Air leaves the dust bin of a robot vacuum cleaner through a slot in its rear wall, and must get from there into a fan that draws from above. Design the piece between them.

Positions are from the fan's axis, heights from the top of the fan's flat ABS cover.
- The cover's inlet is 27 mm across, on the axis.
- A tongue on the cover, 1.2 mm high, stands 0.1 mm inside this part's walls and locates it.
- The bin's slot is 60 x 6 mm, with a 0.7 mm chamfer round its mouth, centred 6.5 mm up. The bin's wall leans 1.5 degrees toward the fan at the top and, at the cover's level, is 41.9 mm ahead of the axis.
- A foam gasket, 66 x 12 mm and 3 mm thick, is glued to this part and fills a gap of 2.2 mm to the bin.
- Ceiling: 15 mm.
- Screws in the cover, (x, y) = (39, 12), (-34, 6) and (-2, -35), must stay reachable from above.
- Up to 1,000 Pa of suction, without leaks.
- 200,000 a year.

It is an upturned ABS tray with 1.6 mm walls (1.5 to 2 mm along the slanting sides), welded to the cover, which is also ABS. A weld needs no screws or seal, and nothing inside wants service.

The weld is ultrasonic, and needs a thin ridge that melts first. With a flat foot, the weld would be patchy and could leak. So the foot has a ridge 0.4 mm high and 0.5 mm wide, all the way round.

The front face stands 39.7 mm ahead of the axis, which leaves the gasket its 2.2 mm. All sides lean in by 1.5 degrees. That is the mould's draft, and it also makes the face parallel to the bin, so the foam is squeezed as much at the top as at the foot. The port is 60 x 6 mm, like the bin's; it needs the mould's only slide.

At the front the hood is 68 mm wide, 2 mm more than the gasket. Behind that it narrows to pass round the inlet. With straight sides it would cover the screw at (-34, 6).

The front corners have an outer radius of 1 mm, which makes the face flat over the foam's full 66 mm, so at each end 2.3 mm beyond the slot's chamfer is fully squeezed. A 3 mm radius would leave 62 mm of flat face. At the foam's ends the gap would grow to 3 mm, which wouldn't squeeze it at all, and only 0.3 mm beyond the slot's chamfer would be fully squeezed. The inner radius is 1.4 mm, so the wall is 2.4 mm thick at these corners. The cover's edge has 3 mm corners under the hood's. Its designer is asked to bring them down to 1 mm too, or the hood would overhang it there by 0.8 mm.

Once the ridge has melted, it is 13.5 mm high under a ceiling of 15. Inside, that leaves 11.9 mm above the inlet. Air can enter round the inlet's edge through π x 27 x 11.9 = 1,000 mm², well over the inlet's own 570, so the roof doesn't choke the fan.

CAD program (build123d, mm):

```python
"""Fan hood. The fan's axis is x = y = 0, with +y toward the bin, and the cover's top is z = 52. Only FAN_Y, BIN_WELL_Y and bin_wall() give y from the robot's middle."""

from math import acos, radians, sin, tan
from build123d import *

THIN = 2
DRAFT = 0.6
CORNER_R = 0.9
DECK = 71.5
BIN_WELL_Y = (-58, 27.5)
BIN_DRAFT = 1.5
BIN_GAP = 0.4
OUTLET = (60, 6)
OUTLET_Z = 58.5
GASKET_GAP = 2.2
FAN_Y = -99
SCROLL_Z = (35.5, 50)
HOOD_TOP = 65.5


def slope(angle):
    return tan(radians(angle))


def outline(*corners):
    """A sketch through corners (x, y), or (x, y, radius) where one is rounded."""
    points, ends = [Vector(*c[:2]) for c in corners], []
    for k, corner in enumerate(corners):
        at, r = points[k], corner[2] if len(corner) > 2 else 0
        back, on = (points[k - 1] - at).normalized(), (points[(k + 1) % len(points)] - at).normalized()
        half = acos(max(-1, min(1, back.dot(on)))) / 2
        ends.append((at + back * r / tan(half), at + (back + on).normalized() * r * (1 / sin(half) - 1), at + on * r / tan(half)) if r else (at, None, at))
    edges = []
    for k, (start, middle, end) in enumerate(ends):
        if middle is not None:
            edges.append(Edge.make_three_point_arc(start, middle, end))
        if (ends[(k + 1) % len(ends)][0] - end).length > 1e-5:
            edges.append(Edge.make_line(end, ends[(k + 1) % len(ends)][0]))
    face = Face(Wire(edges))
    return face if face.normal_at().Z > 0 else -face


def symmetric(*right):
    """A sketch from the corners of its right half."""
    return outline(*right, *[(-c[0], *c[1:]) for c in reversed(right)])


def rect(x0, x1, y0, y1, r=0):
    return outline((x0, y0, r), (x1, y0, r), (x1, y1, r), (x0, y1, r))


def centred(w, h, r=0, at=(0, 0)):
    return rect(at[0] - w / 2, at[0] + w / 2, at[1] - h / 2, at[1] + h / 2, r)


def prism(sketch, z0, z1, draft=DRAFT):
    """The sketch, true to size at z0, extruded to z1 with its sides leaning in by the draft."""
    solid = Solid.extrude(Pos(0, 0, z0) * sketch, (0, 0, z1 - z0))
    sides = [face for face in solid.faces() if abs(face.normal_at().Z) < 0.5]
    return solid.draft(sides, Plane((0, 0, z0), z_dir=(0, 0, z1 - z0)), draft) if draft else solid


def edges_at(solid, z):
    return [edge for edge in solid.edges() if all(abs((edge @ t).Z - z) < 1e-4 for t in (0, 0.5, 1))]


def rounded(solid, z, r=CORNER_R):
    """The solid with the edges of its end at z rounded; as a cutter, it leaves a fillet round a pocket's floor."""
    return solid.fillet(r, edges_at(solid, z))


def along(sketch, y0, y1, draft=0):
    """A front view in (x, z) extruded along y."""
    return Plane.XZ * prism(sketch, -y0, -y1, draft)


def join(*solids):
    add(list(solids))


def cut(*solids):
    add(list(solids), mode=Mode.SUBTRACT)


def bin_wall(z, way):
    """The y of the bin's front (1) or rear (-1) face at that height."""
    return BIN_WELL_Y[way > 0] - way * (BIN_GAP + (DECK - z) * slope(BIN_DRAFT))


def bin_port(size, z, y0, y1):
    return along(centred(*size, 1.5, (0, z)), y0, y1, 1)


HOOD_Z = SCROLL_Z[1] + THIN
HOOD_FRONT = bin_wall(HOOD_Z, -1) - GASKET_GAP - FAN_Y


def hood_plan(inset):
    """The front corners' radius is 1 outside, which leaves the face flat behind the whole gasket, and 1.4 inside."""
    x = OUTLET[0] / 2 + 4 - inset
    return symmetric((x, HOOD_FRONT - inset, 1 + inset / 4), (x, 24, 9 - inset), (14 - inset, -19 + inset, 13 - inset))


def weld_ridge():
    """It runs round the middle of the foot, 0.5 wide at its root and 0.1 at its tip, and melts first in the weld."""
    tip, lean = HOOD_Z - 0.4, 26.6
    return (prism(hood_plan(0.75), tip, HOOD_Z, -lean) - prism(hood_plan(0.85), tip, HOOD_Z, lean)).solid()


def hood_port():
    return bin_port(OUTLET, OUTLET_Z, HOOD_FRONT + 1, HOOD_FRONT - 2.4)


with BuildPart() as hood:
    join(prism(hood_plan(0), HOOD_Z, HOOD_TOP, BIN_DRAFT))
    cut(rounded(prism(hood_plan(1.6), HOOD_Z, HOOD_TOP - 1.6, BIN_DRAFT), HOOD_TOP - 1.6), hood_port())
    join(weld_ridge())

result = hood.part
```
